- Closes the hollow underside of a hand truck's top grip and gives the fingers a hold. 50,000 a year.
- Datum: the joint plane under the grip, and its centre.
- The grip's opening is 104.4 mm long; its outside there is 25.1 mm front to back, with 2.5 mm walls that end on the joint plane. Beyond the opening its lower rim hangs 9.5 mm under that plane.
- Two stiffening ribs run the whole length, 5.5 mm in front of and behind the centre. They are 2.2 mm thick and hang 7.5 mm below the plane.
- Bosses, 7.5 x 11 mm, end on the plane at 58 mm each side, hidden behind the rim. Each has a 2.8 mm pilot hole, 9.5 mm deep.
- A release bar comes up to 31 mm below the plane, and fingers need room between.
- Fingers pull up on it with up to 600 N in all.

The fingers push this piece against the grip, so its rim can carry the load and the fastening only has to stop it falling out. Plain PP suits that.

It is a moulded tray, 104 mm long and about 25 mm wide, with 2.5 mm walls and its open side up. The rim bears on the grip's walls. The hollow leaves room for the two stiffening ribs, and slots in the end walls let them through.

Underneath are four finger hollows at 28 mm pitch, about 3 mm deep after rounding. The lowest point is some 14 mm under the joint, which leaves about 17 mm above the raised release bar.

A tab at each end, 8 mm wide, passes between the ribs to the bosses. A 3.5 mm tapping screw goes up through each. The tabs disappear behind the grip's rim, so one of them can also take the gate mark.

CAD program (CadQuery, mm):

```python
"""Grip insert."""

import math

import cadquery as cq

WALL = 2.5
DRAFT = 1
SIDES = (-1, 1)
UPRIGHT_X = 87
FIT = 0.2
TOP_SOCKET = (27, 30, 39, 9)
GRIP_T, SEAM_H, INSERT_X = 26, 26, 52
SCALLOPS = [(14, -10, 18), (29, -15.5, 20), (42, -10, 14), (INSERT_X - 0.3, -10.5), (INSERT_X + 0.1, 4)]
TAB_X, BEAM_Y, BEAM_T, BEAM_H = 58, 5.5, 2.2, 18.5


def outline(corners, inset=0):
    """A face through corners (u, v) or (u, v, radius)."""
    points = [corner[:2] for corner in corners]
    face = cq.Sketch().polygon(points + points[:1])
    for u, v, *radius in corners:
        if radius:
            face = face.reset().vertices(cq.selectors.NearestToPointSelector((u, v, 0))).fillet(radius[0])
    if inset:
        wire = face.reset().wires().val()
        face = cq.Sketch().face(wire.offset2D(-inset, "intersection")[0])
    return face.reset()


def mirrored(corners):
    return [(-u, *rest) for u, *rest in reversed(corners)]


def wedge(length, width, z0, z1, angle):
    """A bar along X from z0 to z1: true width at z = 0, widening upward."""
    low, high = [width / 2 + z * math.tan(math.radians(angle)) for z in (z0, z1)]
    return (
        cq.Workplane("YZ")
        .polyline([(-low, z0), (low, z0), (high, z1), (-high, z1)])
        .close()
        .extrude(length / 2, both=True)
    )


def grip_beams(play=0):
    """The grip's two stiffening ribs, enlarged by play to cut their slots. Heights count from SEAM_H below the joint plane"""
    beam = wedge(2 * UPRIGHT_X - TOP_SOCKET[0] + 2, BEAM_T + 2 * play, -play, TOP_SOCKET[2] - BEAM_H - 3, 0.5)
    return [beam.translate((0, s * BEAM_Y, BEAM_H)) for s in SIDES]


def insert_body(inset):
    profile = outline([(0, -15.5, 18)] + SCALLOPS + mirrored(SCALLOPS), inset)
    front, back = [cq.selectors.NearestToPointSelector((0, s * GRIP_T / 2, -14)) for s in SIDES]
    return (
        cq.Workplane("XZ")
        .placeSketch(profile)
        .extrude(GRIP_T / 2, both=True)
        .intersect(wedge(2 * TAB_X, GRIP_T - 1 - 2 * inset, -20, 0, 1.5))
        .edges(front + back)
        .fillet(8 - inset)
    )


tabs = (
    cq.Workplane("XY")
    .placeSketch(cq.Sketch().rect(2 * TAB_X + 12, 2 * BEAM_Y - BEAM_T - 0.8).vertices().fillet(3).reset())
    .extrude(-WALL, taper=DRAFT)
    .pushPoints([(s * TAB_X, 0) for s in SIDES])
    .hole(3.8)
)

insert = insert_body(0).union(tabs).cut(insert_body(WALL))
for beam in grip_beams(FIT):
    insert = insert.cut(beam.translate((0, 0, -SEAM_H)))

result = insert
```
